This shaft stands upright in a milling-table feed and carries torque from a clutch at the bottom to a bevel pinion on top. Heights are from the underside of its lower ball bearing.
- Lower bearing: bore 10, 0 to 9 mm, with a 0.5 mm shim on top.
- Upper bearing: its inner ring, bore 12, rests on the shaft's end at 141 mm.
- Pinion: an 8 mm shank, 16 mm long, enters from above; 3 mm pin at 132 mm.
- Clutch rotor: a dry bush, bore 10, runs loose from −17.6 to −2.6 mm.
- Drive disc: bore 10.15, −25.5 to −20 mm, turned by a 3 mm pin at −21.7 mm.
- Below it, a 1.6 mm washer and a thin M6 nut, 3.2 mm high. A cover starts at −31.4 mm.

Torque reaches 5.7 N m when the clutch slips, thrust 660 N downward. Dry, closed housing; 5,000 a year.

The long middle only has to join two ends, so I start from 14 mm bright C45 bar and turn just the ends. Overall length is 171.7 mm.

The lower end steps down to 10 mm. Its bearing seat is 10.006 mm for a light press; below that it is 9.97 mm so the bush runs freely. The step back to 14 mm, at 9.5 mm, pushes the thrust through the shim into the bearing.

The weakest place is the cross hole in the 10 mm end. With the hole taken off, 5.7 N m gives about 39 MPa in shear, which C45 carries easily.

On top, an 8 mm socket 18 mm deep takes the shank with 2 mm to spare, and leaves a 3 mm wall for the pin. The flat end around it supports the bearing's ring.

The M6 thread ends in a 1.6 mm relief that the washer covers, so the nut can tighten fully.

CAD program (OpenSCAD, mm):

```openscad
// Drive shaft.

$fn = 96;
eps = 0.01;

B6200 = [10, 30, 9, 16.4];
K5 = 0.006;
SHAFT_BEARING_Z = 35;
NECK_BEARING_Z = 176;
PINION_PIN_Z = 167;
SHAFT_D = 14;
SHAFT_END = 4.3;
SHANK_D = 8;
SHANK_L = 16;
END_SHIM = 0.5;
THRUST_WASHER = 1;
ROTOR_Z = 16;
DISC_HUB = 5.5;
DISC_Z = ROTOR_Z - THRUST_WASHER - DISC_HUB;
CROSS_PIN_Z = DISC_Z + DISC_HUB - 1.7;

// A blind hole from z = 0 down, with the drill's point.
module drilled(d, depth) {
    rotate_extrude()
        polygon([[0, eps], [d / 2, eps], [d / 2, -depth], [0, -depth - 0.3 * d]]);
}

// z = 0 at the threaded end.
module drive_shaft_profile() {
    thread = DISC_Z - SHAFT_END;
    seat = SHAFT_BEARING_Z - SHAFT_END;
    shoulder = SHAFT_BEARING_Z + B6200[2] + END_SHIM - SHAFT_END;
    top = NECK_BEARING_Z - SHAFT_END;
    run = (B6200[0] - 0.03) / 2;
    fit = (B6200[0] + K5) / 2;
    r = SHAFT_D / 2;
    polygon([
        [0, 0], [2.3, 0], [3, 0.7], [3, thread - 1.6],
        [2.3, thread - 1.6], [2.3, thread], [run - 0.4, thread], [run, thread + 0.4],
        [run, seat - 0.5], [fit, seat], [fit, shoulder],
        [r, shoulder], [r, top], [0, top]
    ]);
}

difference() {
    rotate_extrude() drive_shaft_profile();
    translate([0, 0, NECK_BEARING_Z - SHAFT_END])
        drilled(SHANK_D, SHANK_L + 2);
    for (z = [CROSS_PIN_Z, PINION_PIN_Z])
        translate([0, 0, z - SHAFT_END])
            rotate([0, 90, 0])
                cylinder(r = 1.5, h = SHAFT_D + 2, center = true);
}
```
